The last gear before a small servo's output runs free on a 0.8 mm steel pin at about 310 rpm, greased, and sees 33 mN m when the output is jammed at 0.079 N m. It rests on the end of a faster gear's pinion; from that face, a 9-tooth pinion of module 0.25, shifted out 0.3 module, drives it from below 2.3 mm at 2.9:1, and it drives the output's 21-tooth wheel of module 0.3, shifted in 0.08, lying from 2.32 to 5.32 mm, at 2.6:1. Both mates turn on one axis 4.4 mm away. The case walls are 3.58 mm from the pin, closing to a round bore of 3.45 mm above 3.4 mm, and a fixed boss ends at 5.42 mm. The product needs 500,000 of them a year.

0.079 N m on the output wheel is 25 N at this gear's pinion, across a 3 mm face. I estimate about 56 MPa at its roots. Plain nylon gives about 45 MPa when moist, so this gear is moulded in PA6 with 30 percent glass, at about 100 MPa.

The pinion has 8 teeth of module 0.3, shifted out by 0.25 module against undercut. It is 3.15 mm across, which passes the narrow bore above, and keeps 0.53 mm of wall round the pin.

The wheel has 26 teeth and a 2 mm face, and clears the walls by about 0.15 mm. Overall the gear is 5.3 mm high and floats about 0.1 mm under the boss.

Four gates feed it, two teeth apart on the pinion. The melt fronts then meet within teeth and not at their roots, where a weld line would be weakest.

CAD program (CadQuery, mm):

```python
"""Fourth gear."""

from math import acos, cos, degrees, pi, radians, sin, tan
import cadquery as cq

LOBE_CENTRES = 4.4


class Stage:
    def __init__(self, module, pinion, wheel, shift, face, centres, gates):
        self.module = module
        self.pinion = pinion
        self.wheel = wheel
        self.shift = shift  # modules, out on the pinion; the wheel is shifted in to suit the centres
        self.face = face
        self.centres = centres
        self.gates = gates


STAGES = [
    Stage(0.15, 11, 32, 0.25, 0.8, 3.225, 3),
    Stage(0.15, 11, 42, 0.25, 0.7, 3.975, 3),
    Stage(0.2, 11, 33, 0.25, 1.2, LOBE_CENTRES, 3),
    Stage(0.25, 9, 26, 0.3, 2, LOBE_CENTRES, 4),  # with four gates the fronts meet amid the pinion's teeth, off their roots
    Stage(0.3, 8, 21, 0.25, 3, LOBE_CENTRES, 1),  # this gear's pinion, and the output's wheel with its one gate
]
PRESSURE_ANGLE = 20
PINION_ADDENDUM, WHEEL_ADDENDUM, ROOT_PLAY = 1, 0.9, 0.2  # modules
BACKLASH = 0.1  # modules, in each mesh
GEAR_GAP = 0.3
RUN_PLAY = 0.03
BORE_EDGE = 0.08
GATE_RING, GATE_WELL, GATE_SUNK = 0.65, 0.8, 0.2  # the gates break off in wells, at this share of the pitch radius
LOWEST_WHEEL_Z = 12.5
STACK_Z = [LOWEST_WHEEL_Z + sum(s.face + GEAR_GAP for s in STAGES[1:k]) for k in range(1, len(STAGES))]
WHEEL_Z = [STACK_Z[1], *STACK_Z]
OUTPUT_WHEEL_TOP = WHEEL_Z[4] + STAGES[4].face
MAIN_PIN_D = 0.8


def polar(r, angle):
    return r * cos(radians(angle)), r * sin(radians(angle))


def gear_outline(module, teeth, shift, addendum, dedendum, turn):
    """Involute teeth with round roots; one tooth points along turn."""
    pressure = radians(PRESSURE_ANGLE)
    pitch = module * teeth / 2
    base, tip, root = pitch * cos(pressure), pitch + module * (addendum + shift), pitch - module * (dedendum - shift)
    foot = root + 0.25 * module
    start = max(base, foot)
    at_base = (pi / 2 + 2 * shift * tan(pressure) - BACKLASH / 2) / teeth + tan(pressure) - pressure
    step = 360 / teeth
    mid = 0.6 * start + 0.4 * tip

    def flank(r, side, middle):
        roll = acos(min(base / r, 1))
        return polar(r, middle + side * degrees(at_base - tan(roll) + roll))

    outline = cq.Workplane("XY").moveTo(*flank(start, -1, turn))
    for k in range(teeth):
        middle = turn + k * step
        outline = (
            outline
            .threePointArc(flank(mid, -1, middle), flank(tip, -1, middle))
            .threePointArc(polar(tip, middle), flank(tip, 1, middle))
            .threePointArc(flank(mid, 1, middle), flank(start, 1, middle))
            .threePointArc(polar(root, middle + step / 2), flank(start, -1, middle + step))
        )
    return outline.close()


def pinion_outline(stage, facing):
    return gear_outline(stage.module, stage.pinion, stage.shift, PINION_ADDENDUM, WHEEL_ADDENDUM + ROOT_PLAY, facing)


def wheel_outline(stage, facing):
    shift = stage.centres / stage.module - (stage.pinion + stage.wheel) / 2 - stage.shift
    return gear_outline(stage.module, stage.wheel, shift, WHEEL_ADDENDUM, PINION_ADDENDUM + ROOT_PLAY, facing + 180 / stage.wheel)


def gate_places(stage):
    return [polar(GATE_RING * stage.module * stage.wheel / 2, 360 * k / stage.gates) for k in range(stage.gates)]


k = 3
axle = MAIN_PIN_D
long = OUTPUT_WHEEL_TOP - WHEEL_Z[3]
driver_at = 180
driven_at = 180

wells = cq.Workplane("XY").pushPoints(gate_places(STAGES[k])).circle(GATE_WELL / 2).extrude(GATE_SUNK)

result = (
    wheel_outline(STAGES[k], driver_at).extrude(STAGES[k].face)
    .union(pinion_outline(STAGES[k + 1], driven_at).extrude(long))
    .faces(">Z").workplane(origin=(0, 0, 0)).hole(axle + RUN_PLAY)
    .edges("%CIRCLE").filter(lambda edge: edge.IsClosed()).chamfer(BORE_EDGE)
    .cut(wells)
)
```
